Design the nose of a spring latch for an inward-opening door. It slides through a window 19.2 mm high in a 1.5 mm edge plate, and must project at least 12 mm beyond that plate's outer face and go in flush. Behind the plate it has room from 4.0 to 23.2 mm off the door's face. A steel tail 3 mm thick carries it: the tail's faces lie 13.6 and 16.6 mm off the door, and its tang, 14 mm high, ends 5.5 mm beyond the plate's outer face and has a 4 mm hole. A pillar, its axis 24 mm behind the plate's outer face, stops the tail after 14.8 mm of travel, and the pillar's foot keeps the tail from lifting away from the door. As the door shuts, the keeper strikes the nose on its door side and must drive it in against 3 to 7 N. Once shut, the keeper may press it toward the door with 1 kN, 3 mm outside the plate. It is handled and seen, in a damp hallway; 60,000 a year.

Zinc die-cast round the tail joins the two without a fastener, since the metal fills the tang's hole. Chrome covers the visible faces.

The head projects 14.5 mm and starts 3.5 mm behind the plate's outer face, so the window always guides it. It is 18.5 mm high, with 0.6° of draft.

The bevel lies at 50° to the slide and leaves a 2.8 mm land at the tip. It runs back 13.1 mm and ends 1.4 mm outside the plate, so the flat behind it rests on the window's whole edge. At 40° it would run back 18.7 mm, past the plate, and lose that support. The keeper would also push less along the slide. Its two longest edges are rounded to 0.8 mm.

Levered by the keeper's 1 kN, the head presses with about 1.1 kN on 17 × 1.5 mm of window edge, some 44 MPa. Pockets 10 and 4.5 mm deep, one on each side of the tail, thin the casting and leave 1.8 mm of zinc against the steel.

The part in FreeCAD (millimetres):

```python
"""Latch head.

X runs out through the edge plate (the forend), whose outer face lies at X = 35.
Y runs up, with the nose's middle at Y = 90.5. Z is the distance off the door's face.
"""

from math import cos, radians, sin, tan

import FreeCAD as App
import Part
from FreeCAD import Vector

DRAFT = 1
PLAY = 0.3
HEIGHT = 112
DEPTH = 25
BACKSET = 35
SHEET = 1.5
INSIDE = DEPTH - SHEET
END_INSET = 0.3
PLATE_LEVEL = 2
PLATE_T = 2
PLATE_TOP = PLATE_LEVEL + PLATE_T
PILLAR_D = 6
FOOT_LEVEL = 16.7
LATCH_PILLAR = (11, 101)
LATCH_Y, LATCH_H, LATCH_OUT, LATCH_LAND, LATCH_CROWN = 90.5, 18.5, 14.5, 3, 0.5
LATCH_FRONT, LATCH_BACK = INSIDE - 0.55, PLATE_TOP + PLAY
BEVEL, BEVEL_R = 50, 0.8  # to the slide; the bevel and the window's front edge are greased
HEAD_ROOT, HEAD_R, HEAD_DRAFT, CORE_WALL = BACKSET - 3.5, 0.6, 0.6, 1.8
LATCH_TAIL_T, TANG_W, TANG_END = 3, 14, 40.5
LATCH_IN = LATCH_OUT + PLAY  # the tail meets its pillar while the nose is still in the window
LATCH_KEY, LATCH_KEY_D = (34.5, LATCH_Y), 4  # hole that the zinc keys in
LATCH_TAIL_TOP = FOOT_LEVEL - 0.1


def polar(r, angle):
    return r * cos(radians(angle)), r * sin(radians(angle))


def polygon_face(points):
    return Part.Face(Part.makePolygon(points + points[:1]))


def drafted_block(width, low, high, radius, length, taper):
    """A rounded block that runs out from the head's root and narrows."""
    end_radius = radius - length * tan(radians(taper))
    # the corners' axes lie at +-y, +-z
    y, z = width / 2 - radius, (high - low) / 2 - radius
    origin, axis = Vector(0, 0, 0), Vector(1, 0, 0)

    tall = polygon_face([
        Vector(0, -y, -z - radius),
        Vector(length, -y, -z - end_radius),
        Vector(length, -y, z + end_radius),
        Vector(0, -y, z + radius),
    ]).extrude(Vector(0, 2 * y, 0))
    wide = polygon_face([
        Vector(0, -y - radius, -z),
        Vector(length, -y - end_radius, -z),
        Vector(length, y + end_radius, -z),
        Vector(0, y + radius, -z),
    ]).extrude(Vector(0, 0, 2 * z))

    # quarter cone
    corner = polygon_face([
        origin,
        Vector(length, 0, 0),
        Vector(length, end_radius, 0),
        Vector(0, radius, 0),
    ]).revolve(origin, axis, 90)
    corners = [
        corner.rotated(origin, axis, angle).translated(Vector(0, cy, cz))
        for angle, cy, cz in ((0, y, z), (90, -y, z), (180, -y, -z), (270, y, -z))
    ]

    block = tall.multiFuse([wide] + corners).removeSplitter()
    return block.translated(Vector(HEAD_ROOT, LATCH_Y, (low + high) / 2))


def make_latch_tail():
    """The tail's front end, with a tang in the head and a shoulder against the forend."""
    riser, shoulder = LATCH_PILLAR[0] + PILLAR_D / 2 + LATCH_IN, BACKSET - SHEET
    top = HEIGHT - END_INSET - SHEET - PLAY
    low, high = LATCH_Y - TANG_W / 2, LATCH_Y + TANG_W / 2
    bottom = LATCH_TAIL_TOP - LATCH_TAIL_T
    outline = [(riser, low), (TANG_END, low), (TANG_END, high), (shoulder, high),
               (shoulder, top), (riser, top)]
    tail = polygon_face([Vector(x, y, bottom) for x, y in outline]).extrude(Vector(0, 0, LATCH_TAIL_T))
    upright = [e for e in tail.Edges if abs(e.Vertexes[0].Z - e.Vertexes[1].Z) > 0.01]
    tail = tail.makeFillet(LATCH_TAIL_T / 2, upright)
    key = Part.makeCylinder(LATCH_KEY_D / 2, LATCH_TAIL_T, Vector(*LATCH_KEY, bottom))
    return tail.cut(key)


def latch_cores():
    """Pockets on both sides of the tail, which keep the head's walls thin."""
    front = drafted_block(LATCH_H - 5, LATCH_TAIL_TOP + CORE_WALL, LATCH_FRONT - CORE_WALL, 1, 10, 2 * DRAFT)
    back = drafted_block(LATCH_H - 5, LATCH_BACK + 4.2, LATCH_TAIL_TOP - LATCH_TAIL_T - CORE_WALL, 1, 4.5, 2 * DRAFT)
    return front.fuse(back)


tip, crown_r = BACKSET + LATCH_OUT, (LATCH_H / 2) ** 2 / (2 * LATCH_CROWN)
head = drafted_block(LATCH_H, LATCH_BACK, LATCH_FRONT, HEAD_R, tip - HEAD_ROOT + 1, HEAD_DRAFT)

# the crown's seam is turned away from the nose
crown_centre = Vector(tip - crown_r, LATCH_Y, 0)
crown = Part.makeCylinder(crown_r, DEPTH, crown_centre).rotated(crown_centre, Vector(0, 0, 1), 180)
head = head.common(crown)

# bevel toward the door
bevel = polygon_face([
    Vector(tip + x, 0, LATCH_FRONT - LATCH_LAND + z)
    for x, z in (polar(DEPTH, BEVEL), polar(-DEPTH, BEVEL), (DEPTH, -DEPTH))
]).extrude(Vector(0, HEIGHT, 0))
head = head.cut(bevel)
bevel_face = next(
    f for f in head.Faces
    if isinstance(f.Surface, Part.Plane) and abs(f.normalAt(0, 0).x - sin(radians(BEVEL))) < 0.01
)
bevel_edges = sorted(bevel_face.Edges, key=lambda e: e.CenterOfMass.y)
head = head.makeFillet(BEVEL_R, [bevel_edges[0], bevel_edges[-1]])

result = head.cut(latch_cores()).cut(make_latch_tail())
Part.show(result)
```
